This housing forms the wrist of a 5 kg robot arm and bends ±120° between two cheeks whose 92 mm bosses stand 79 mm apart. The wrist centre is the datum, with x toward the tool and y along the bend axis. At y = -30 mm it bolts to a reducer output, 48 mm in diameter with ten M4 on a 26 mm circle; the reducer's 67 mm body reaches in to y = -33. At y = 38 a pinion cartridge of 34 mm enters, held by six M3 on 42 mm. At x = 59 the tool's reducer enters 12 mm deep with a 62 mm body and eight M3 on 72 mm. Behind it turns a greased bevel wheel 37 mm across, and a 17 mm tube runs right through along x and needs a 17 × 23 × 3 seal at the back. A 5 mm pin in the cheek on the +y side, 38 mm straight behind the bend axis, must limit the swing. A 3 mm pin clocks each reducer: the bend output's is pressed into this housing at x = -20, and the tool reducer's slides in at the top of its 72 mm circle. To zero the axes, a 5 mm gauge pin passes the +y cheek into the face at y = 38, 38 mm from the bend axis at x = 29.11 and z = -24.43, with the wrist bent 90° down; another enters the nose from below at x = 52. Bending peaks at 51 N m; 200 are made a year.

Two crossing axes meet in one small housing, so it is cast in A356-T6 without a core and then machined from five sides. That puts every seat true to the wrist centre, on which the bevels' mesh depends.

Across the cheeks it is a drum 76 mm long, which leaves 1.5 mm beside each boss. Toward the tool it grows into a round nose of 92 mm, wide enough for the reducer's screws on 72 mm. A 42 mm bore behind the reducer clears the 37 mm wheel and keeps its grease close.

The bend reducer's output meets a wall 7 mm thick, and its screws go in through the cartridge's bore. A 2 mm recess centres it. From behind, a bore leads to the seal's seat at x = -24.

For the end stop, a curved groove 6 mm wide and 4 mm deep is milled into the face at y = 38. The cheek's pin runs in it and meets its ends about 2° past the working travel.

The part in CadQuery (millimetres):

```python
"""Wrist body."""

import math
import cadquery as cq

BEND_RANGE = (-120, 120)  # from arm upright, forearm level
LEAD_IN = 0.5
RUN_GAP = 1.5  # between a cheek and the link that turns in it
PILOT = 2
PRESS = 0.02
DOWEL, DOWEL_LENGTH, DOWEL_PLAY = 3, 6, 0.03  # a clocking pin's round half is pressed in; its diamond half slides, and bears only along the circle, so it never fights the spigot
M3, M3_PITCH, M3_TAP_DRILL = 3, 0.5, 2.5
M4_CLEAR = 4.5
FORE_FLOOR = 52
WRIST_R, WRIST_Y, WRIST_NOSE, WRIST_BACK = 46, 38, 59, -24
WRIST = [(0, -38), (WRIST_R - 1, -38), (WRIST_R, -11), (28, -9), (28, 9), (37, 11), (38, 29), (WRIST_R - 0.5, 30), (WRIST_R - 0.5, 38), (0, 38)]  # radius, y
NOSE, LOBE_L = [(0, 0), (26, 0), (33, 31), (WRIST_R - 0.5, 41), (WRIST_R, WRIST_NOSE), (0, WRIST_NOSE)], 47  # radius, x
GEAR_ROOM_D, GEAR_ROOM_BACK, PINION_BORE = 42, 6, 34
BEND_BODY, BEND_OUTZ, BEND_LIFT = 67, 23, 1  # flat unit 20, 24 N m
BEND_OUTD, BEND_OPCD, BEND_ON = 48, 26, 10
TWIST_BODY, TWIST_DEPTH, TWIST_PCD, TWIST_N = 62, 12, 72, 8  # flat hollow unit 17, 11 N m
OUTPUT_DOWEL_PCD = 40
SUPPORT_PCD = 42
OUTPUT_WALL = 7
TUBE_SEAL = (17, 23, 3)
OVERRUN = 1.5  # degrees from the end of the range to the centre of the groove's round end, and the pin touches 0.75 later
BEND_STOP_R = 38
BEND_STOP_PIN = 5
BEND_GROOVE = 4
ZERO_PIN = 5
ZERO_DEEP = 5
ZERO_HOLE = (BEND_STOP_R, 130, 90)  # radius, angle on the cheek, angle of the axis


def tan(degrees):
    return math.tan(math.radians(degrees))


def polar(r, degrees):
    return r * math.cos(math.radians(degrees)), r * math.sin(math.radians(degrees))


def ring(pcd, count, start=0):
    return [polar(pcd / 2, start + 360 * k / count) for k in range(count)]


def side(s, y):
    """A place on the belt side (s = -1) or the cable side (s = 1) of a link, looking outward."""
    return cq.Plane(origin=(0, s * y, 0), xDir=(1, 0, 0), normal=(0, s, 0))


def end(s, x):
    """A place that looks forward (s = 1) or back (s = -1), with its y up."""
    return cq.Plane(origin=(x, 0, 0), xDir=(0, s, 0), normal=(s, 0, 0))


def rounded(profile, rounds=()):
    """A polygon with some corners rounded; rounds: (corner, radius)."""
    sketch = cq.Sketch().polygon([*profile, profile[0]])
    for k, r in rounds:
        corner = cq.selectors.NearestToPointSelector((*profile[k], 0))
        sketch = sketch.reset().vertices(corner).fillet(r)
    return sketch.reset()


def turned(profile, at, points=((0, 0),), rounds=()):
    """A profile (radius, height) revolved about the z of at, at each of the points; rounds: (corner, radius)."""
    shape = cq.Workplane("XZ").placeSketch(rounded(profile, rounds)).revolve(360, (0, 0, 0), (0, 1, 0)).val()
    return cq.Workplane(at).pushPoints(list(points)).eachpoint(lambda loc: shape.moved(loc), True)


def bore(at, d, depth):
    return cq.Workplane(at).circle(d / 2).extrude(-depth)


def seat(at, d, depth):
    """Fine bored, with a lead-in."""
    r = d / 2
    return turned([(0, 0), (0, -depth), (r, -depth), (r, -LEAD_IN), (r + LEAD_IN, 0)], at)


def drill(at, points, d, depth):
    r = d / 2
    return turned([(0, 0), (0, -depth - 1 - r * tan(20)), (r, -depth - 1), (r, 0)], at, points)


def stepped(at, points, d, depth, core_d, deep):
    """A finished hole over the deeper hole of its drill."""
    r, core = d / 2, core_d / 2
    return turned([(0, 0), (0, -deep - core * tan(20)), (core, -deep), (core, -depth), (r, -depth), (r, 0)], at, points)


def ream(at, points, d, depth):
    return stepped(at, points, d, depth, round(d - 0.2, 1), depth + 1)


def tap(at, points, depth):
    return stepped(at, points, M3, depth, M3_TAP_DRILL, depth + 2 * M3_PITCH)


# the reducer's lobe runs on into the nose
lobe = [(-9.5, 0), (-11.5, WRIST_R - 1.5), (-50, WRIST_R - 1.5), (-50, 1.5 - WRIST_R), (-11.5, 1.5 - WRIST_R)]
wrist = (
    cq.Workplane("YZ")
    .placeSketch(rounded(lobe, [(1, 8), (4, 8)]))
    .extrude(LOBE_L)
    .intersect(cq.Workplane("YZ", origin=(-1, 0, 0)).circle(WRIST_R - 1).extrude(LOBE_L + 2))
    .union(turned(NOSE, end(1, 0), rounds=[(2, 10), (3, 10)]))
    .union(turned(WRIST, side(1, 0), rounds=[(2, 7), (3, 3), (4, 3), (5, 5)]))
)

# room for the cheeks' bosses
for s in (-1, 1):
    wrist = wrist.cut(bore(side(s, WRIST_R + 1), 2 * (WRIST_R + RUN_GAP), WRIST_R + 1 - WRIST_Y))

# the centring recess, screw holes and pin hole for the bend reducer's output face
face = FORE_FLOOR - (BEND_OUTZ - BEND_LIFT)
wrist = (
    wrist.cut(bore(side(-1, WRIST_Y), BEND_BODY + 2, WRIST_Y - face - PILOT))
    .cut(seat(side(-1, face + PILOT), BEND_OUTD, PILOT))
    .cut(seat(side(1, WRIST_Y), PINION_BORE, WRIST_Y + face - OUTPUT_WALL))
    .cut(drill(side(-1, face), ring(BEND_OPCD, BEND_ON, 180 / BEND_ON), M4_CLEAR, OUTPUT_WALL))
    .cut(ream(side(-1, face), [(-OUTPUT_DOWEL_PCD / 2, 0)], DOWEL - PRESS, DOWEL_LENGTH / 2))
    .cut(tap(side(1, WRIST_Y), ring(SUPPORT_PCD, 6), 9))
)

# the twist reducer's seat in the nose
nose = end(1, WRIST_NOSE)
wrist = (
    wrist.cut(seat(nose, TWIST_BODY, TWIST_DEPTH + 0.5))
    .cut(bore(end(1, WRIST_NOSE - TWIST_DEPTH), GEAR_ROOM_D, WRIST_NOSE - TWIST_DEPTH - GEAR_ROOM_BACK))
    .cut(tap(nose, ring(TWIST_PCD, TWIST_N, 180 / TWIST_N), 9.5))
    .cut(ream(nose, [(0, TWIST_PCD / 2)], DOWEL + DOWEL_PLAY, DOWEL_LENGTH / 2 + 0.5))
)

# the bend stop's groove
low, high = BEND_RANGE
first, last = 180 - high - OVERRUN, 180 - low + OVERRUN
inner, outer = BEND_STOP_R - (BEND_STOP_PIN + 1) / 2, BEND_STOP_R + (BEND_STOP_PIN + 1) / 2
groove = (
    cq.Workplane(side(1, WRIST_Y))
    .moveTo(*polar(outer, first))
    .threePointArc(polar(outer, 180), polar(outer, last))
    .tangentArcPoint(polar(inner, last), relative=False)
    .threePointArc(polar(inner, 180), polar(inner, first))
    .tangentArcPoint(polar(outer, first), relative=False)
    .close()
    .extrude(-BEND_GROOVE)
)
wrist = wrist.cut(groove)

# zero pin holes
r, angle, pose = ZERO_HOLE
under = cq.Plane(origin=(WRIST_NOSE - 7, 0, -WRIST_R), xDir=(1, 0, 0), normal=(0, 0, -1))
wrist = wrist.cut(ream(side(1, WRIST_Y), [polar(r, angle - pose)], ZERO_PIN, ZERO_DEEP)).cut(
    ream(under, [(0, 0)], ZERO_PIN, ZERO_DEEP + 1)
)

# the tube's seal at the back
wrist = (
    wrist.cut(bore(end(-1, -WRIST_R), TUBE_SEAL[1] + 2, WRIST_R + WRIST_BACK))
    .cut(seat(end(-1, WRIST_BACK), *TUBE_SEAL[1:]))
    .cut(bore(end(-1, WRIST_BACK + TUBE_SEAL[2]), TUBE_SEAL[0] + 2, 10))
)

result = wrist
```
